Closes a bench robot's base from below and carries its electronics.

Datum: base centre; x right, y rear.
- Base rim 578 × 580 mm, 20 mm above the bench. M5 foot threads (±272, −225), (±272, 268); M4 threads (±275, −276), (±275, 22).
- Main board, centre (−20, −266), reaching into the console: M3 posts at (±94, −60), (±94, 64), (−28, −60), (31, −60), (3, 46) from it.
- I/O board, centre (−18, 232.5): posts (±54, −42), (±54, 30).
- Drivers, centres (150, −235), (−190, −150), (−190, −235): posts (±50, ±33); cooling air from below.
- Supply, centre (160, 0): M4 threads (±25, ±75).
- Rear panel: M3 nuts at x −130, 0, 130, y 273.
- M4 protective earth stud (120, 190).
- Console's inner front: y −339.8. Its bottom flange reaches back to y −293, 3.8 mm below the tray, and rises 3.3 mm when the console is lifted off its hooks. Its windows clear the main board's USB and LAN sockets by 0.8 mm all round.
- 800 a year.

Everything electrical should go in as one unit from below, so the tray is a flat sheet with every fixing in it, stiffened by one angle. Steel carries the protective earth and takes pressed-in posts. Their 23 holes are 4.2 mm.

It measures 572 × 574 mm, 3 mm inside the rim all round. A tongue 216 mm wide runs forward to y −333, because the main board's front posts stand at y −326, outside the base.

At 2 mm thick the sheet weighs about 5 kg. Taken as held only along its two sides, 550 mm apart, it would by itself sag by about 5 × 1.54e-4 × 550⁴/(384 × 205,000 × 0.667) = 1.3 mm under its own weight, and somewhat more with supply and boards. The bench is 18 mm below, but the console's flange leaves the tongue only 0.5 mm while the console is lifted off, and the USB and LAN sockets have 0.8 mm in their windows. The flat sheet alone would sag past both. So a zinc-plated steel angle 15 × 15 × 2 mm, 480 mm long and 0.2 kg, is riveted on top along the front edge and across the tongue's root, with its upright leg foremost, clear of the driver boards. That leg stops 40 mm short on the right, where the serial port's lead comes in low over the edge. Seven 3.2 mm steel blind rivets go in from below, after plating and after the posts are pressed in. Under 30 N, more than half the tray's own weight, the angle sags by about 5 × 30 × 550³/(384 × 205,000 × 1,160) = 0.27 mm. Where the upright leg stops short on the right, the angle's foot and the sheet bend without it, from 75 to 35 mm before the screw; taken at 80 mm⁴, they add about 2.5 × (75³ − 35³)/(205,000 × 80) = 0.06 mm. The last 35 mm to the screw at each end is sheet alone; taken as a strip 15 mm wide, 10 mm⁴, the two ends add about 2 × 2.5 × 35³/(205,000 × 10) = 0.10 mm. In all that stays under 0.45 mm, inside both gaps. Nine slots of 4 × 45 mm under each driver let air in. The laser cuts the whole sheet in one pass, and zinc plating protects it.

The part in CadQuery (millimetres):

```python
"""Tray. The bottom plate; its tongue carries the main board into the console."""

import cadquery as cq

CLEARANCE = {3: 3.4, 4: 4.5, 5: 5.5, 8: 9}
CLINCH_HOLE = {3: 4.2}
BASE_W = 578
BASE_D = 580
FEET = [(x, y) for x in (-272, 272) for y in (-225, 268)]
PLATE_SCREWS = [(x, y) for x in (-275, 275) for y in (-276, 22)]
TRAY_T, TRAY_INSET, TRAY_TONGUE = 2, 3, (-128, 88, -333)
MAIN_AT = (-20, -266)
MAIN_HOLES = [(x, y) for x in (-94, 94) for y in (-60, 64)] + [(-28, -60), (31, -60), (3, 46)]
DRIVERS = {"X": (150, -235), "Y": (-190, -150), "Z": (-190, -235)}
DRIVER_HOLES = [(x, y) for x in (-50, 50) for y in (-33, 33)]
IO_AT = (-18, 232.5)
IO_HOLES = [(x, y) for x in (-54, 54) for y in (-42, 30)]
SUPPLY_AT = (160, 0)
SUPPLY_HOLES = [(x, y) for x in (-25, 25) for y in (-75, 75)]
EARTH_AT = (120, 190)
TRAY_VENTS, VENT_W, VENT_L = [(x + u, y) for x, y in DRIVERS.values() for u in range(-40, 41, 10)], 4, 45
REAR_SCREWS = (-130, 0, 130)
REAR_SCREW_Y = 273
# a steel angle along the front edge; its upright leg ends early on the right, to let the serial port's lead pass
ANGLE_W, ANGLE_T, ANGLE_X, UPRIGHT_END = 15, 2, (-240, 240), 200
ANGLE_Y = TRAY_INSET - BASE_D / 2
RIVETS, RIVET_HOLE = [(x, -278) for x in range(-225, 226, 75)], 3.3

HIGH_POSTS = [(MAIN_AT[0] + x, MAIN_AT[1] + y) for x, y in MAIN_HOLES] + [(IO_AT[0] + x, IO_AT[1] + y) for x, y in IO_HOLES]
LOW_POSTS = [(u + x, v + y) for u, v in DRIVERS.values() for x, y in DRIVER_HOLES]
SUPPLY_SCREWS = [(SUPPLY_AT[0] + x, SUPPLY_AT[1] + y) for x, y in SUPPLY_HOLES]

w, d, (x0, x1, tip) = BASE_W / 2 - TRAY_INSET, BASE_D / 2 - TRAY_INSET, TRAY_TONGUE
part = (
    cq.Workplane("XY")
    .polyline([(-w, -d), (x0, -d), (x0, tip), (x1, tip), (x1, -d), (w, -d), (w, d), (-w, d)])
    .close()
    .extrude(TRAY_T)
)
part = part.edges("|Z").filter(lambda e: x0 - 1 < e.Center().x < x1 + 1).fillet(3)
part = part.edges("|Z and (<X or >X)").fillet(8)

for places, d in ((FEET, CLEARANCE[5]), (PLATE_SCREWS + SUPPLY_SCREWS, CLEARANCE[4]), (HIGH_POSTS + LOW_POSTS, CLINCH_HOLE[3]), ([EARTH_AT], 4),
                  ([(x, REAR_SCREW_Y) for x in REAR_SCREWS], CLEARANCE[3])):
    part = part.cut(cq.Workplane("XY").pushPoints(places).circle(d / 2).extrude(TRAY_T))
part = part.cut(cq.Workplane("XY").pushPoints(TRAY_VENTS).slot2D(VENT_L, VENT_W, 90).extrude(TRAY_T))

# the angle is drawn as one with the sheet that it is riveted to
corner = cq.Workplane("XY", origin=(ANGLE_X[0], ANGLE_Y, TRAY_T))
part = part.union(corner.box(ANGLE_X[1] - ANGLE_X[0], ANGLE_W, ANGLE_T, centered=False))
part = part.union(corner.box(UPRIGHT_END - ANGLE_X[0], ANGLE_T, ANGLE_W, centered=False))
part = part.cut(cq.Workplane("XY").pushPoints(RIVETS).circle(RIVET_HOLE / 2).extrude(TRAY_T + ANGLE_T))

result = part
```
